- Lid on the near side of a robot's wrist pivot: keeps dust out and stops the pivot's sleeve from moving outward.
- Cheek: flat outer face, bore Ø61.96, four M4 threads on Ø74 at 45° to level.
- Sleeve: its end, Ø61.93, lies 5 mm below the cheek's face; the screw and washer inside Ø46 are flush with it.
- A shim ring 50 x 62 x 0.5 goes between lid and sleeve and takes up the tolerances.
- Sideways push when the arm swings hard: 1.5 kN outward.
- Nothing should stand proud that a bag could catch on.
- Yearly need: 200.

To hold the sleeve, the lid needs a rim that reaches into the bore. The rim is 4.5 mm long, which with the 0.5 mm shim makes up the 5 mm. It is 61.86 mm across and centres the lid with 0.1 mm of play.

Its inside is turned out to 54 mm, so that only the ring bears and the pivot's screw stays free. Inside its chamfer that ring has about 620 mm², and 1.5 kN presses on it with 2.4 MPa. Each M4 screw then holds 375 N. Aluminium 6061-T6 is enough for this, and the shape is plain turning from bar.

The flange is 86 mm across, 6 mm beyond the screw circle, and 5 mm thick. That takes the countersunk heads whole, so the outside is flat.

CAD program (OpenSCAD, mm):

```openscad
// Wrist cover.

$fn = 192;

PILOT_PLAY = 0.1;
SHIM = 0.5;
THREAD = 4;
CLEAR = 4.5;
COUNTERSINK = 2.24;  // ISO 10642: head diameter over thread diameter
BEARING_D = 62;
BEARING_SEAT = BEARING_D - 0.04;
WRIST_HALF = 70;
WRIST_COVER = [86, 5];  // diameter, thickness
WRIST_COVER_SCREWS = [74, 4, 45];  // pitch circle diameter, count, first angle
WRIST_HUB_END = 65;
WRIST_SPIGOT = WRIST_HALF - WRIST_HUB_END - SHIM;

eps = 0.2;
top = WRIST_COVER[1];

// Places the children evenly on a pitch circle.
module ring(diameter, count, first = 0) {
    for (k = [0 : count - 1])
        rotate([0, 0, first + 360 * k / count])
            translate([diameter / 2, 0, 0])
                children();
}

// A through hole with a countersink in the face at height top.
module countersunk(thread, clear, top) {
    size = (COUNTERSINK * thread - clear) / 2;
    translate([0, 0, top - 20])
        cylinder(d = clear, h = 20);
    translate([0, 0, top - size])
        cylinder(r1 = clear / 2, r2 = clear / 2 + size + eps, h = size + eps);
}

// The half section of the turned piece, chamfers included.
module profile() {
    spigot = (BEARING_SEAT - PILOT_PLAY) / 2;
    rim = WRIST_COVER[0] / 2;
    polygon([
        [0, -1],
        [27, -1],
        [27, -WRIST_SPIGOT],
        [spigot - 0.5, -WRIST_SPIGOT],
        [spigot, -WRIST_SPIGOT + 0.5],
        [spigot, 0],
        [rim - 0.3, 0],
        [rim, 0.3],
        [rim, top - 0.5],
        [rim - 0.5, top],
        [0, top]
    ]);
}

difference() {
    rotate_extrude() profile();
    ring(WRIST_COVER_SCREWS[0], WRIST_COVER_SCREWS[1], WRIST_COVER_SCREWS[2])
        countersunk(THREAD, CLEAR, top);
}
```
